This lid closes the watertight hull of a pool robot that works 10 m deep. Two pump motors under it drive impellers outside by magnets. Sizes in mm, from hull's centre and pool floor.

- Gasket top: 143. Hull 364 x 218, 380 over y ±44, waisted to 120 wide over the middle 88; 18 screws of 4.2 round it.
- Ducts 62 x 26 at (0, ±86); drain tongues 28 x 10 at (±19, ±108).
- Motor plates: under face 212, top 214, axes (±86, 0), screws ±12, ±34 from each axis.
- Magnets: inner 20 across, outer 30 bore, both at 252 to 270. Impeller shaft: 6 across, seated 276.5 to 285.5.
- Filter between the motors: 100 x 204, up to 248.
- Ballast screws: (±84 and ±140, ±68).
- Relief valve: M12 at (-147, 10). Charging coil: 78 across, height 132, out to x 186.
- Cover's inside at 162: ±199.5, ±123.
- Cover's outlet collars: 80 across, lower edge at 253, on the motors' axes.
- 1,500 a year.

The lid must keep out 98 kPa and still let magnets work through it. I mould it in PBT-GF30, which is stiff and takes up little water. Two humps, up to 232, house the motors, and a bulge makes room for the coil.

Each roof spans 105 mm. At 4 mm thick and unribbed it would sag about 3.2 mm, simply supported; ribs 12 mm deep bring that to about 0.3 mm, at some 33 MPa. The motors hang on bosses between them.

A closed nose rises from each hump. Its 2.2 mm wall fits the 5 mm between the magnets and leaves over 1 mm of running room on each side. The shaft's hole is blind, with 3.5 mm left under it, and so are the ballast holes. Only the valve pierces the sealed area.

Between the humps a flat deck has openings for ducts and drains. Tapered ribs guide filter and cover.

The part in CadQuery (millimetres):

```python
"""Hull lid."""

import math
import cadquery as cq

DRAFT = 1
FINE = 0.6  # least draft: bosses, ribs and deep walls
WALL = 3
FAR = 600  # longer than any piece
SEAM_Z, BODY_X, BODY_Y = 77, 204, 129
BEAD_H = 2
SIDE_WALL = 2.5
BUMP_Z = 132
TURBINE_X = 86
OUTLET_D = 80
MOUTH_Z = 253
CHASSIS_Y = BODY_Y - BEAD_H
DUCT = (62, 26)
DUCT_Y = 86
HULL_X = 182
HULL_Y = 109
HULL_WALL = 4
WAIST_X, WAIST_Y, BULGE_X, BULGE_Y = 44, 60, 190, 44
RIM_Z = 140
FLANGE_W = 8
FLANGE_T = 4.4
GASKET_T = 3
DRAIN_X = 19
DRAIN_Y = 108
DRAIN = (24, 6)
LID_Z = RIM_Z + GASKET_T
LID_TOP_Z = LID_Z + FLANGE_T
HULL_EARS = [(x * s, 115 * t) for x in (56, 98, 172) for s in (-1, 1) for t in (-1, 1)]  # x, y
HULL_EARS += [(188 * s, 58 * t) for s in (-1, 1) for t in (-1, 1)] + [(0, 66 * t) for t in (-1, 1)]
HUMP_X, HUMP_END_X, HUMP_Y, HUMP_Z = 55, 171, 105, 232
GUIDE_T, GUIDE_PLAY, GUIDE_Z, GUIDE_TOP_Z = 3.4, 0.6, 162, 221  # tapered ribs on the lid lead the filter and the cover home
VALVE_AT = (-147, 10)
VALVE_D = 12
COIL_NOSE_R, COIL_NOSE_X = 45, 191.5
NOSE_D, NOSE_WALL, NOSE_Z, NOSE_BOSS_Z = 27, 2.2, 276, 285.5
BALLAST_X = 112
BALLAST_Y = 68
BALLAST_PITCH = 56
MOTOR_Z = 212
PLATE, PLATE_SCREWS = (40, 82, 2), [(x, y) for x in (-12, 12) for y in (-34, 34)]
STUB_D = 6
STUB_Z = 276.5
FILTER = (100, 204)
FILTER_TOP_Z = 248


def tan(degrees):
    return math.tan(math.radians(degrees))


def block(length, width, z0, z1, draft=FINE, radius=0, at=(0, 0)):
    """Full size at z0, narrowing toward z1."""
    outline = cq.Sketch().rect(length, width)
    if radius:
        outline = outline.vertices().fillet(radius)
    plane = cq.Plane((at[0], at[1], z0), (1, 0, 0), (0, 0, -1 if z1 < z0 else 1))
    return cq.Workplane(plane).placeSketch(outline).extrude(abs(z1 - z0), taper=draft)


def post(d, z0, z1, draft=FINE):
    """A boss or hole of diameter d at z0; it widens toward z1, or narrows if the draft is negative."""
    height = abs(z1 - z0)
    foot, way = cq.Vector(0, 0, z0), cq.Vector(0, 0, -1 if z1 < z0 else 1)
    if not draft:
        return cq.Workplane(obj=cq.Solid.makeCylinder(d / 2, height, foot, way))
    return cq.Workplane(obj=cq.Solid.makeCone(d / 2, d / 2 + height * tan(draft), height, foot, way))


def rib(points, thickness=GUIDE_T):
    """A rib through (x, z) that thins from its foot."""
    heights = [z for _, z in points]
    profile = cq.Workplane("XZ").polyline(points).close().extrude(FAR / 2, both=True)
    return profile.intersect(block(FAR, thickness, min(heights), max(heights)))


def spread(piece, spots=((0, 0),), turns=(0,)):
    """Copies of the piece at the spots, all turned about the middle of the robot."""
    return cq.Workplane().newObject(
        [
            piece.val().moved(cq.Location((0, 0, 0), (0, 0, 1), turn) * cq.Location((x, y, 0)))
            for turn in turns
            for x, y in spots
        ]
    )


ENDS = (0, 180)
FLANKS = (90, -90)
DRAINS = [(DRAIN_X, y) for y in (-DRAIN_Y, DRAIN_Y)]


def hull_outline(inset):
    quarter = [(BULGE_X, BULGE_Y), (HULL_X, BULGE_Y + BULGE_X - HULL_X), (HULL_X, HULL_Y), (WAIST_X, HULL_Y), (WAIST_X, WAIST_Y)]
    half = quarter + [(-x, y) for x, y in quarter[::-1]]
    points = half + [(-x, -y) for x, y in half]
    outline = cq.Face.makeFromWires(cq.Wire.makePolygon([cq.Vector(x, y, 0) for x, y in points], close=True))
    outline = outline.fillet2D(7, [v for v in outline.Vertices() if abs(v.Y) > WAIST_Y + 1])
    outline = outline.fillet2D(11, [v for v in outline.Vertices() if abs(v.Y) < WAIST_Y + 1])
    return outline.outerWire().offset2D(-inset)[0]


def flange(z0, z1):
    plate = cq.Workplane().add(hull_outline(-FLANGE_W)).toPending().extrude(z1 - z0, taper=DRAFT)
    return plate.translate((0, 0, z0)).union(spread(post(12.4, z0, z1, -DRAFT), HULL_EARS))


def lid_humps(inset):
    """The hump at the front end, with its noses for the turbine's magnet and for the coil."""
    length, nose_wall = HUMP_END_X - HUMP_X - 2 * inset, inset * NOSE_WALL / HULL_WALL
    foot = LID_Z + (-1 if inset else 1)
    hump = (
        block(length, 2 * (HUMP_Y - inset), foot, HUMP_Z - inset, DRAFT, 20 - inset, ((HUMP_X + HUMP_END_X) / 2, 0))
        .faces(">Z")
        .edges()
        .fillet(10 - inset)
    )
    coil_nose = (
        cq.Workplane("YZ", origin=(COIL_NOSE_X, 0, BUMP_Z))
        .circle(COIL_NOSE_R - inset)
        .extrude(30, both=True)
        .intersect(block(2 * (COIL_NOSE_X - inset), FAR, foot, HUMP_Z, DRAFT))
    )
    nose = post(NOSE_D - 2 * nose_wall, NOSE_Z - 0.75 * inset, HUMP_Z - 6)
    return hump.union(coil_nose).union(spread(nose, [(TURBINE_X, 0)]))


def cover_walls(z):
    """The cover's inside at a height: its end and its side."""
    lean = (z - SEAM_Z) * tan(DRAFT)
    return BODY_X - WALL - lean, CHASSIS_Y - SIDE_WALL - lean


BALLAST_SCREWS = [(BALLAST_X + s * BALLAST_PITCH / 2, t * BALLAST_Y) for t in (-1, 1) for s in (-1, 1)]  # front hump
BALLAST_HOLE_Z = HUMP_Z - 13  # the longest ballast screws reach 12 into the lid


def make_hull_lid():
    roof, plate_top = HUMP_Z - HULL_WALL, MOTOR_Z + PLATE[2]
    rib_spots = [((HUMP_X + HUMP_END_X) / 2, y) for y in (-BALLAST_Y, -24, 24, BALLAST_Y)]
    plate_spots = [(TURBINE_X + x, y) for x, y in PLATE_SCREWS]
    room = (
        lid_humps(HULL_WALL)
        .cut(spread(block(HUMP_END_X - HUMP_X, 2.8, roof + 1, plate_top + 2), rib_spots))
        .cut(block(2.8, 2 * HUMP_Y, roof + 1, plate_top + 2, at=(128, 0)))
        .cut(spread(post(6.4, plate_top, roof + 1), plate_spots))
        .union(spread(post(2.4, plate_top, roof, -FINE), plate_spots))
        .cut(spread(post(8.4, plate_top + 1.5, roof + 1), BALLAST_SCREWS))
    )

    lid = flange(LID_Z, LID_TOP_Z)
    # a deck over the waist holds the gasket's skirt down against the suction
    lid = lid.union(block(2 * HUMP_X, 2 * (HULL_Y + FLANGE_W), LID_Z, LID_TOP_Z, DRAFT))
    duct = block(DUCT[0] + 2.4, DUCT[1] + 2.4, LID_TOP_Z, LID_Z, DRAFT, 7)
    lid = lid.cut(spread(duct, [(0, -DUCT_Y), (0, DUCT_Y)]))
    lid = lid.cut(spread(block(*DRAIN, LID_TOP_Z, LID_Z, DRAFT, 2), DRAINS, ENDS))
    lid = lid.union(spread(lid_humps(0), turns=ENDS))

    # guides for the filter
    side, end = (half - (FILTER_TOP_Z - GUIDE_Z) * tan(FINE) + GUIDE_PLAY for half in (FILTER[0] / 2, FILTER[1] / 2))
    guide = rib([(side - 0.2, LID_Z + 1), (HUMP_X + 2.5, LID_Z + 1), (HUMP_X + 2.5, GUIDE_TOP_Z), (HUMP_X + 1.6, GUIDE_TOP_Z), (side, GUIDE_Z)])
    lid = lid.union(spread(guide, [(0, -70), (0, 70)], ENDS))
    guide = rib([(end - 0.2, LID_Z + 1), (end + 14, LID_Z + 1), (end + 12.5, GUIDE_Z + 20), (end + 10, GUIDE_Z + 20), (end, GUIDE_Z)])
    lid = lid.union(spread(guide, [(0, -40), (0, 40)], FLANKS))

    # guides for the cover: they hold it within 1 before its collars reach the impellers' blades
    end, side = (wall - GUIDE_PLAY for wall in cover_walls(GUIDE_Z))
    guide = rib([(HUMP_Y - 3, LID_Z), (side + 0.3, LID_Z), (side, GUIDE_Z), (HUMP_Y - 1.6, GUIDE_TOP_Z), (HUMP_Y - 3, GUIDE_TOP_Z)])
    lid = lid.union(spread(guide, [(0, -78), (0, 78)], FLANKS))
    guide = rib([(COIL_NOSE_X - 3, LID_Z), (end, LID_Z), (end - 0.3, GUIDE_Z - 4), (COIL_NOSE_X - 0.8, GUIDE_Z + 8), (COIL_NOSE_X - 3, GUIDE_Z + 8)])
    lid = lid.union(spread(guide, [(0, -22), (0, 22)], ENDS))

    # a rest for a collar that is leant on
    rest = block(4.4, 22, HUMP_Z - 1, MOUTH_Z - 1, at=(TURBINE_X + OUTLET_D / 2 - 0.5, 0))
    lid = lid.union(spread(rest, turns=ENDS))

    lid = lid.cut(spread(room, turns=ENDS))
    lid = lid.cut(spread(post(VALVE_D + 0.2, roof, HUMP_Z), [VALVE_AT]))
    # ribs under the saddle
    lid = lid.union(spread(block(2 * HUMP_X, 2.8, LID_Z + 1, LID_Z - 7), [(0, -44), (0, 0), (0, 44)]))
    lid = lid.union(spread(post(12, NOSE_BOSS_Z, NOSE_Z - 1), [(TURBINE_X, 0)], ENDS))
    lid = lid.cut(spread(post(STUB_D, NOSE_BOSS_Z, STUB_Z, 0), [(TURBINE_X, 0)], ENDS))
    lid = lid.cut(spread(post(4.7, LID_Z, LID_TOP_Z), HULL_EARS))
    return lid.cut(spread(post(3.5, HUMP_Z, BALLAST_HOLE_Z, -FINE), BALLAST_SCREWS, ENDS))


result = make_hull_lid()
```
